A braided cable loom, 26 mm across, hangs in a free bow between a robot's fixed post and its moving bridge. At each end it must be held down on a flat face, so that the bow's flexing doesn't reach the plugs. One design should serve both ends: four a year.

One face is pine, 20 mm thick. The other is a 10 mm aluminium plate. Take the loom's axis as the datum. On the plate, the edge runs across the loom, 9 mm from the middle of your part. A motor body stands 26.8 mm to one side of the axis. Nothing limits the height.

The bridge moves 453 mm at 150 mm/s. If someone snags the loom, expect a pull of about 20 N. The loom must come out again for repairs without unplugging it. Indoor use.

The loom has to come out sideways, so I make an open bow that straddles it and screws down on both sides. The loom lies on the face itself, under an arch 26 mm wide and 26 mm high inside.

The wall is 3 mm and the feet 4 mm thick. Each foot has a 3.4 mm hole, 21 mm from the axis, which passes an M3 screw into the plate or a small tapping screw into the pine. Over the feet the clip measures 51 mm, so it ends 25.5 mm from the axis, 1.3 mm short of the motor. It is 14 mm wide, which leaves 2 mm to the plate's edge.

Printed in PETG on its side, its layers follow the bow. A snag that lifts the loom then pulls along the strands and doesn't peel the layers apart. Four a year come off the printer with no tooling.

Lengthwise, the arch alone wouldn't hold the loom. It is only as wide as the loom and doesn't squeeze it, so a 20 N pull along the loom could slide it through and reach the plugs. I therefore have a 2.5 x 150 mm cable tie drawn tight round the loom at each end of the arch, with its head against the arch's wall, so that a pull either way ends at the clip. Such a pull does shear the layers crosswise, but it bends the walls along their strands. Even with the head at the top, 27.5 mm up, 20 N puts only about 3 MPa of bending on the feet of the two walls, and PETG bears several times that, even between its layers. The ties stay on the loom when the clip comes off.

The model, in CadQuery:

```python
"""Loom clip. Its origin lies on the face, 13 mm under the loom's axis, which runs along x."""

import cadquery as cq

LOOM_D = 26
CLIP_W, CLIP_WALL, CLIP_FOOT, CLIP_HOLES = 14, 3, 4, 21
M3_CLEAR = 3.4
CLIP_SPOTS = [(0, -CLIP_HOLES), (0, CLIP_HOLES)]

r = LOOM_D / 2  # the arch doesn't squeeze the loom: a cable tie at each end keeps it from sliding
outer = r + CLIP_WALL
foot_end = (2 * CLIP_HOLES + 9) / 2

clip = (
    cq.Workplane("YZ")
    .moveTo(r, 0)
    .lineTo(foot_end, 0)
    .lineTo(foot_end, CLIP_FOOT)
    .lineTo(outer, CLIP_FOOT)
    .lineTo(outer, r)
    .threePointArc((0, r + outer), (-outer, r))
    .lineTo(-outer, CLIP_FOOT)
    .lineTo(-foot_end, CLIP_FOOT)
    .lineTo(-foot_end, 0)
    .lineTo(-r, 0)
    .lineTo(-r, r)
    .threePointArc((0, 2 * r), (r, r))
    .close()
    .extrude(CLIP_W / 2, both=True)
)

holes = cq.Workplane("XY").pushPoints(CLIP_SPOTS).circle(M3_CLEAR / 2).extrude(CLIP_FOOT)

result = clip.cut(holes)
```
